Enamelled wire in a 220 V motor must not touch the steel of its slot. This part lines one slot. Datum: motor axis and the end of the core.

- The slot lies between two teeth 5.5 mm wide and 30° apart. Along each tooth it runs from 22.2 to 32.6 mm from the axis, with corners of R0.5 and a mouth 2.2 mm wide.
- The core is 54 mm long, give or take 0.25 mm. At each end an insulating frame has a rebate 2.7 mm deep that takes the liner's end.
- Creepage from wire to core: at least 2.5 mm.
- A needle lays the wire through the mouth. Afterwards a wedge is pushed in along the slot, between coils and tooth tips.
- It must leave the slot's room to the copper, and is varnished in place.
- 240,000 a year.

Film takes the least room from the copper, so the liner is PET, 0.25 mm thick. A shear with a stop cuts it to length from film slit to its unfolded width, and it is folded hot to the slot's shape.

Its length is that of the measured core plus 5.2 mm, within 0.2 mm: 59.2 mm on a core of 54 mm. So it stands 2.6 mm out of the core at each end. With the film's edge, the path from wire to steel is 2.6 + 0.25 = 2.85 mm, against the 2.5 mm asked. The frames' 2.7 mm rebates take those ends with 0.1 mm to spare, and keep the liner from creeping along the slot.

One length of 59.2 mm would not suit every core. The shortest leaves 53.75 + 2 × 2.7 = 59.15 mm between the floors of the rebates, 0.05 mm too little for the frames to seat. On the longest, a liner pushed to one end would leave a path of 59.2 − 54.25 − 2.7 + 0.25 = 2.5 mm at the other, with nothing over for the cut. So each core is measured before it is lined, and the shear's stop is set to suit. The longest cut, 5.2 + 0.2 = 5.4 mm over the core, just fills both rebates; with the shortest, the path is still at least 5.2 − 0.2 − 2.7 + 0.25 = 2.55 mm. The model shows the liner for a core of 54 mm, and takes any other length as CORE_L.

At the mouth both edges turn in over the tooth tips as lips 2 mm long. They cover the steel there, and the wedge slides in on top of them and shuts the slot.

The model, in CadQuery:

```python
"""Slot liner. z runs along the motor axis from the liner's own end, 2.6 mm outside the core's; x runs out along the slot's middle."""

import math
import cadquery as cq

SHEET, SHEETS = 0.5, 108  # the die stacks to a length within 0.25, with a sheet more or less
STACK = SHEET * SHEETS
CORE_L = STACK  # the core as measured, 53.75 to 54.25; the liner is cut to suit it, within 0.2
TEETH = 12
TOOTH_W = 5.5
TIP_BACK = 22.2
SLOT_BOTTOM = 32.6
SLOT_R = 0.5
LINER_T, LINER_PROUD, LINER_LIP = 0.25, 2.6, 2  # from wire to core is 2.8 along any surface, and 2.55 with the shortest cut pushed to one end; the 220 V drive asks 2.5


def turned(point, angle):
    x, y = point
    a = math.radians(angle)
    return x * math.cos(a) - y * math.sin(a), x * math.sin(a) + y * math.cos(a)


def lean(height, angle):
    return height * math.tan(math.radians(angle))


HALF_PITCH = 180 / TEETH


def slot_wall(lip, inset=0):
    """One side of a slot whose middle lies along +x: from the tooth's tip, lip from its side, to the slot's bottom; inset is the distance in from the core."""
    side = TOOTH_W / 2
    tip, bottom = TIP_BACK + inset, SLOT_BOTTOM - inset
    return [turned(p, -HALF_PITCH) for p in ((tip, side + lip), (tip, side + inset), (bottom, side + inset), (bottom, lean(bottom, HALF_PITCH)))]


def both_sides(points):
    return [*points, *((x, -y) for x, y in reversed(points) if abs(y) > 1e-6)]


def standing_at(points):
    """Picks the upright edges that stand at the points."""
    return lambda edge: any(math.dist(edge.Center().toTuple()[:2], p) < 1e-3 for p in points)


LINER_L = CORE_L + 2 * LINER_PROUD

# Polyester film, folded to the slot.
outside = both_sides(slot_wall(LINER_LIP))
inside = both_sides(slot_wall(LINER_LIP, LINER_T))

liner = (
    cq.Workplane("XY")
    .polyline([*outside, *reversed(inside)])
    .close()
    .extrude(LINER_L)
    .edges("|Z")
    .filter(standing_at(inside[1:-1]))
    .fillet(SLOT_R - LINER_T)
    .edges("|Z")
    .filter(standing_at(outside[1:-1]))
    .fillet(SLOT_R)
)

result = liner
```
